- Job: one of two supports that hold a cylindrical electronics housing beside a frame rail under water.
- Datum: the rail's axis. The rail is a painted tube, 40 mm square, with a sleeved M8 hole through its middle.
- Housing: anodised aluminium, 135 mm across, about 5 kg. Its axis runs parallel to the rail, 105 mm outboard and 38 mm below.
- A steel band, 14 mm wide, goes round housing and rail and pulls them together. Its middle runs 24 mm to one side of the support's middle.
- Housing and rail must not touch, and the anodising must not be scratched.
- A knock of 300 N may press the housing inward.
- The support stays on the rail when the housing is taken off.
- 12 a year, in sea water.

The band does the holding; the saddle only has to locate the housing and keep two metals apart. Polyethylene suits that: it takes up almost no water and does not scratch anodising. I mill it from plate, 25 mm thick, which leaves 4.5 mm to the band.

The foot is as wide as the rail's face. From it two horns spread round the housing over 96 degrees, centred on the line between the two axes, so the band draws the housing straight into the seat. The lower horn alone offers about 58 × 25 mm, and a 300 N knock gives it some 0.2 MPa.

An M8 screw holds the saddle on the rail by itself. Its head lies in a slot 28 mm wide that opens toward the housing, so washer and key go straight in. With 14 mm of plastic under it, the head stays 1.5 mm clear of the housing.

The part in CadQuery (millimetres):

```python
"""Housing saddle."""

import math
import cadquery as cq

CLEAR = {3: 3.4, 4: 4.5, 5: 5.5, 6: 6.6, 8: 9, 12: 13}
TUBE = 40
SADDLE_ROUND = 5.5
CAN_D = 135
CAN_OFFSET = (105, -38)
STANDOFF_T, STANDOFF_FOOT, STANDOFF_SEAT, STANDOFF_SLOT = 25, 40, 14, 28  # housing saddles
SIDES = (-1, 1)


def polar(radius, angle):
    return cq.Vector(radius * math.cos(math.radians(angle)), radius * math.sin(math.radians(angle)), 0)


def standoff_saddle(diameter, offset):
    """Bolts to the face of a frame tube that runs along z through the origin, and seats a housing at the offset."""
    centre, seat = cq.Vector(*offset, 0), TUBE / 2 + STANDOFF_SEAT
    lean = math.degrees(math.atan2(offset[1], offset[0]))
    horns = [(centre + polar(diameter / 2 + 8, 180 + lean + side * 48)).toTuple()[:2] for side in SIDES]
    outline = [(TUBE / 2, -STANDOFF_FOOT / 2), horns[1], offset, horns[0], (TUBE / 2, STANDOFF_FOOT / 2)]

    housing = cq.Workplane("XY").center(*offset).circle(diameter / 2).extrude(STANDOFF_T)
    # room for the bolt's head
    window = (
        cq.Workplane("XY", origin=(seat, 0, 0))
        .box(offset[0] - seat, STANDOFF_SLOT, STANDOFF_T, centered=(False, True, False))
        .edges("|Z")
        .fillet(SADDLE_ROUND)
    )
    bolt = (
        cq.Workplane("YZ", origin=(TUBE / 2, 0, STANDOFF_T / 2))
        .circle(CLEAR[8] / 2)
        .extrude(STANDOFF_SEAT)
    )
    return (
        cq.Workplane("XY")
        .polyline(outline)
        .close()
        .extrude(STANDOFF_T)
        .cut(housing)
        .cut(window)
        .cut(bolt)
    )


result = standoff_saddle(CAN_D, CAN_OFFSET)
```
